- Takes knocks on the rear cover of a 92 kg robot into the chassis, and carries two downward-looking sensors.
- Datum: the robot's middle; x backward, y sideways, in mm.
- Two chassis arms, 8 mm thick, at y ±100, offer M5 threads from above at x 309 and 331.
- Rear cover: its inside is at about x 413 for y up to 100, and 408 at y 160. It is screwed on from below with M5 screws at x 388, y 0 and ±135; its lugs lie on top, their undersides level with the arms' feet, 182 mm above the floor.
- Sensor holders hang below at x 366, y ±156, turned 30° outward. Each takes two 3.5 mm screws from above, 3 mm ahead of and 10 mm behind that point along its line of sight.
- Load: the robot driving against a wall, 800 N anywhere over the width.
- It comes off with the cover for battery changes.
- Indoors, damp. 50 a year.

All the fixings lie in one plane, so the beam can be flat: 6 mm aluminium 6061, laser-cut, drilled and anodised. No bend or weld is needed, and the plate meets a knock edge-on, where it is stiffest.

The cross bar is 38 mm deep. With 800 N midway between the arms, 200 mm apart, the moment is 800 × 0.2 / 4 = 40 N m. The section at the middle screw hole keeps about 1320 mm³, which gives 30 MPa. At an end, 64 mm outside the arm's strip, 51 N m gives about 38 MPa. Both are far below yield.

The rear edge lies at x 412 and slopes forward toward the ends, close behind the cover, so the skin soon rests on it. Two strips, 24 mm wide, run forward under the arms and take two screws each. Two end tabs reach forward to x 348 for the sensor holders. The M5 holes are 6 mm, which leaves room to line up cover and arms.

The part in FreeCAD (millimetres):

```python
"""Rear beam. Here x points forward, so the beam lies at negative x; z is the height above the floor."""

import math
import FreeCAD as App
import Part
from FreeCAD import Vector

Z = Vector(0, 0, 1)
SIDES = (-1, 1)

BEAM_Z, BEAM_T = 176, 6
BEAM_TOP = BEAM_Z + BEAM_T
BEAM = [(412, 100), (406, 160), (401, 176, 4), (348, 176, 8), (348, 138, 6), (374, 138, 10), (374, 112, 10), (300, 112, 6), (300, 88, 6), (374, 88, 10)]
BEAM_LUGS = [(-388, 0), (-388, -135), (-388, 135)]
FLOOR_SENSORS = (-366, 156)
FLOOR_SENSOR_SPLAY = 30
HOLDER_SCREWS = [(3, 0), (-10, 0)]
BUMPER_ARM_Y = 100
BUMPER_ARM_FOOT = (309, 331)


def outline(points):
    """A closed wire through (u, v) or (u, v, corner radius)."""
    spots, edges = [], []
    for k, (u, v, *r) in enumerate(points):
        p = Vector(u, v, 0)
        if not r or not r[0]:
            spots.append([p])
            continue
        a, b = ((Vector(*points[i % len(points)][:2], 0) - p).normalize() for i in (k - 1, k + 1))
        half = a.getAngle(b) / 2
        spots.append([p + a * (r[0] / math.tan(half)), p + (a + b).normalize() * (r[0] / math.sin(half) - r[0]), p + b * (r[0] / math.tan(half))])
    for here, then in zip(spots, spots[1:] + spots[:1]):
        if len(here) == 3:
            edges.append(Part.Arc(*here).toShape())
        if (here[-1] - then[0]).Length > 1e-6:
            edges.append(Part.LineSegment(here[-1], then[0]).toShape())
    return Part.Wire(edges)


def prism(points, start, end):
    face = Part.Face(outline(points))
    face.translate(Z * start)
    return face.extrude(Z * (end - start))


def pins(d, spots, start, end):
    return [Part.makeCylinder(d / 2, end - start, Vector(x, y, start)) for x, y in spots]


def beam_screws():
    return [(-x, s * BUMPER_ARM_Y) for x in BUMPER_ARM_FOOT for s in SIDES]


def holder_frames():
    """Under a beam; x is the way that the drop sensor looks."""
    x, y = FLOOR_SENSORS
    return [App.Placement(Vector(x, s * y, BEAM_Z), App.Rotation(Z, 180 - s * FLOOR_SENSOR_SPLAY)) for s in SIDES]


def beam_holes():
    spots = [frame.multVec(Vector(u, v, 0)) for frame in holder_frames() for u, v in HOLDER_SCREWS]
    return pins(4, [(p.x, p.y) for p in spots], BEAM_Z - 1, BEAM_TOP + 1)


half = [(-x, *rest) for x, *rest in BEAM]
part = prism(half + [(x, -y, *r) for x, y, *r in half[::-1]], BEAM_Z, BEAM_TOP)
part = part.cut(pins(BEAM_T, BEAM_LUGS + beam_screws(), BEAM_Z - 1, BEAM_TOP + 1) + beam_holes())

result = part
Part.show(result)
```
